The robot charges through two brass contacts on each end, and they need an insulating mount. Both ends use the same part: 1,000 a year.

It sits on an upright steel plate. Datum: the point midway between the contacts. The contacts are 30 mm wide, 27 mm high and 16 mm thick, centred 26.5 mm above and below, with their front faces 32 mm off the plate. Each is pulled back by one M5 screw from behind, inside a brass spacer 8 mm in diameter and 16 mm long, and must not turn when that screw is tightened. Behind the block a second brass spacer, 10 mm in diameter and 12 mm long, carries the screw's head; it passes through a 22 mm hole in the plate without touching the steel. The plate has M4 threads 13 mm either side of the datum. At the rear, a push-in foot with a 4.5 mm stem goes in at the datum and can pass on a 250 N kick.

A camera stands beside it from 30.5 mm off centre. Supply is 24 V, 25 A.

The block must insulate, take a kick and hold its size, so it is milled from acetal plate. It measures 44 x 94 x 18 mm and stays 8.5 mm clear of the camera.

Each contact sits in a slot 2 mm deep and 27.3 mm high. With 0.15 mm above and below, the slot's edges stop the contact from turning while its screw is tightened. The slots run out at both sides, so a cutter passes straight through.

Under the slot 16 mm of plastic remain, exactly the length of the thinner brass spacer. The screw's pull therefore goes through brass, and the joint does not slacken as the plastic creeps. The thinner spacers pass through 8.2 mm holes.

Three 4.5 mm holes lie in a row between the contacts: the outer two for the screws, the middle one for the foot. 26 mm of plastic separates the two contacts.

The part in FreeCAD (millimetres):

```python
"""Pad block, drawn lying on its back: the plate is at z = 0, y points up the plate, and the datum is the origin. PAD_Z holds the contacts' heights above the floor."""

import FreeCAD as App
import Part
from FreeCAD import Vector

PAD_Z = (84, 137)
CLEAR = {3: 3.4, 4: 4.5, 5: 5.5, 6: 6.6}
PAD, PAD_BLOCK, PAD_SINK, BLOCK_SCREW_Y = (30, 27, 16), (44, 94, 18), 2, 13
PAD_CORE_D = 8
PAD_MID = sum(PAD_Z) / 2

width, length, height = PAD_BLOCK
block = Part.makeBox(width, length, height, Vector(-width / 2, -length / 2, 0))
block = block.makeFillet(3, [e for e in block.Edges if e.BoundBox.ZLength > height / 2])

cuts = []
for z in PAD_Z:
    y = z - PAD_MID
    sink_length = PAD[1] + 0.3
    cuts.append(Part.makeBox(width, sink_length, PAD_SINK,
                             Vector(-width / 2, y - sink_length / 2, height - PAD_SINK)))
    cuts.append(Part.makeCylinder(PAD_CORE_D / 2 + 0.1, height + 2, Vector(0, y, -1)))
for x in (-BLOCK_SCREW_Y, 0, BLOCK_SCREW_Y):  # two screws, and the push-in foot between them
    cuts.append(Part.makeCylinder(CLEAR[4] / 2, height + 2, Vector(x, 0, -1)))

for tool in cuts:
    block = block.cut(tool)

result = block.removeSplitter()
Part.show(result)
```
